A flooded pool robot has to sink upright and right itself. For that we need buoyancy as high up as possible, and there is unused room under the lid: at least 3 N of lift, please.

All sizes are from the hinge line, on the robot's middle plane. The roof's inside is a sphere of 367.5 mm radius, centred 2 mm ahead and 355 mm below. The hinge arms' feet reach forward to 65 mm ahead. The lid's front wall is 177 mm ahead at the bottom and leans back to 165 mm at the roof. Webs come in from both sides to 93 mm from the middle. Below, the handle of the dirt basket stands up to a level 52 mm under the hinge line.

The piece moves with the lid and is under water at up to 2.5 m, chlorinated, at up to 35 °C. 30,000 a year.

Lift is volume, and height makes it count, so the block's top takes the roof's own sphere and lies against it without a gap. It can be stuck there over its whole face.

The plan is 136 x 86 mm, from 72 to 158 mm ahead of the hinge line. That keeps it clear of the arms' feet, the side webs and the front wall. The underside is flat, 45 mm below the hinge line, which leaves 7 mm above the basket's handle. The height grows from about 23 mm at the front to 51 mm at the rear.

That makes about 0.41 litres. In closed-cell foam of 60 kg/m³ it weighs 25 g and lifts 3.8 N. Foam keeps its lift when it is scratched, where a hollow box would fill. It is foamed in a shut mould, with sides drafted by 2°. How much it shrinks under 0.25 bar is to be tested.

CAD program (build123d, mm):

```python
"""Lid float. Closed-cell foam under the lid's roof. It lifts the centre of buoyancy, so that the robot rights itself.
The hinge line lies along x at y = 80, z = 248; ahead is -y, and z points up."""

import math
from build123d import *

THIN = 2.5  # covers, wheels, small mouldings
DRAFT = 1  # degrees
ROOF_R, ROOF_Y, ROOF_Z = 370, 78, 263
LID_FLOAT, LID_FLOAT_Z = (68, -78, 8, 10), 203  # half width, front, rear, corner; its underside


def slope(degrees):
    return math.tan(math.radians(degrees))


def oblong(x0, x1, y0, y1, r=0):
    return [(x0, y0, r), (x1, y0, r), (x1, y1, r), (x0, y1, r)]


def outline(corners, z=0, grow=0, least=0.3):
    """A closed wire at height z through corners (x, y, radius), counter-clockwise, moved outward by grow."""
    bends = []
    for before, (x, y, r), after in zip([corners[-1], *corners], corners, [*corners[1:], corners[0]]):
        a, b = Vector(x - before[0], y - before[1]).normalized(), Vector(after[0] - x, after[1] - y).normalized()
        turn = math.atan2(a.cross(b).Z, a.dot(b))
        out = Vector(a.Y + b.Y, -a.X - b.X).normalized()
        tip = Vector(x, y, z) + out * (grow / math.cos(turn / 2))
        if r:
            r = max(r + grow * math.copysign(1, turn), least)
            run = r * abs(math.tan(turn / 2))
            bends.append((tip - a * run, tip - out * math.copysign(r / math.cos(turn / 2) - r, turn), tip + b * run))
        else:
            bends.append((tip,))
    edges = []
    for bend, following in zip(bends, [*bends[1:], bends[0]]):
        if len(bend) == 3:
            edges.append(Edge.make_three_point_arc(*bend))
        edges.append(Edge.make_line(bend[-1], following[0]))
    return Wire(edges)


def prism(corners, z0, z1, draft=DRAFT, grow=0, least=0.3):
    """The outline at z0, carried to z1; it narrows by the draft on the way, or widens if that is negative."""
    return Solid.make_loft([outline(corners, z0, grow, least), outline(corners, z1, grow - abs(z1 - z0) * slope(draft), least)], ruled=True)


def roof(sunk):
    return Pos(0, ROOF_Y, ROOF_Z - ROOF_R) * Rot(0, 90, 0) * Solid.make_sphere(ROOF_R - sunk)


half, front, rear, corner = LID_FLOAT
with BuildPart() as foam:
    add(prism(oblong(-half, half, front, rear, corner), LID_FLOAT_Z, ROOF_Z, 2))
    add(roof(THIN), mode=Mode.INTERSECT)

result = foam.part
```
